Keep workshop dust and oil mist out of a motor's encoder, where a moulded cover meets a cast bracket. The joint is a round recess in the bracket, 53.4 mm across and 2 mm deep. The cover has a lip, 53.2 mm outside and about 48 mm inside, that enters the recess by 0.8 mm and stops there, since the cover's flange then meets the bracket.

In the middle, inside a further 44 mm seat, stands the encoder's plastic base. It is about 43.7 mm across at this height and has no fastening of its own. It carries no load, but it mustn't rattle or turn, so this part should hold it too. Temperature up to 80 C; the cover comes off for service. 6,000 a year.

The lip leaves 2 - 0.8 = 1.2 mm of height. Nitrile sheet 1.5 mm thick is squeezed there by 0.3 mm, or 20%, and the cover's flange stops it from being crushed further. Nitrile stands the oil mist and 80 C.

The ring is 53 mm outside, so it drops into the recess with 0.2 mm a side, and 47 mm inside, a little less than the lip.

To hold the base, three tongues 6 mm wide reach inward to a radius of 21.6 mm, a little under 0.3 mm into the base's side. A full ring of that bore would grip too, and would stretch by little more than 1% on the base. But rubber that is squeezed must spread, and between three tongues it has 1.6 mm of free room inward. It is all one flat outline, so a steel-rule die cuts it in one stroke.

CAD program (OpenSCAD, mm):

```openscad
// Gasket.

$fn = 192;

base_d = 43.8;
post_angle = 30;
gasket_od = 53;
gasket_id = 47;
gasket_t = 1.5;
gasket_tongues = 3;  // they press on the encoder's base
gasket_tongue_w = 6;
gasket_grip = 0.3;

module gasket_opening() {
    difference() {
        circle(d = gasket_id);
        for (i = [0 : gasket_tongues - 1])
            rotate(post_angle + i * 360 / gasket_tongues)
                translate([base_d / 2, 0])
                    square([gasket_od - base_d, gasket_tongue_w], center = true);
    }
    circle(r = base_d / 2 - gasket_grip);
}

linear_extrude(gasket_t)
    difference() {
        circle(d = gasket_od);
        gasket_opening();
    }
```
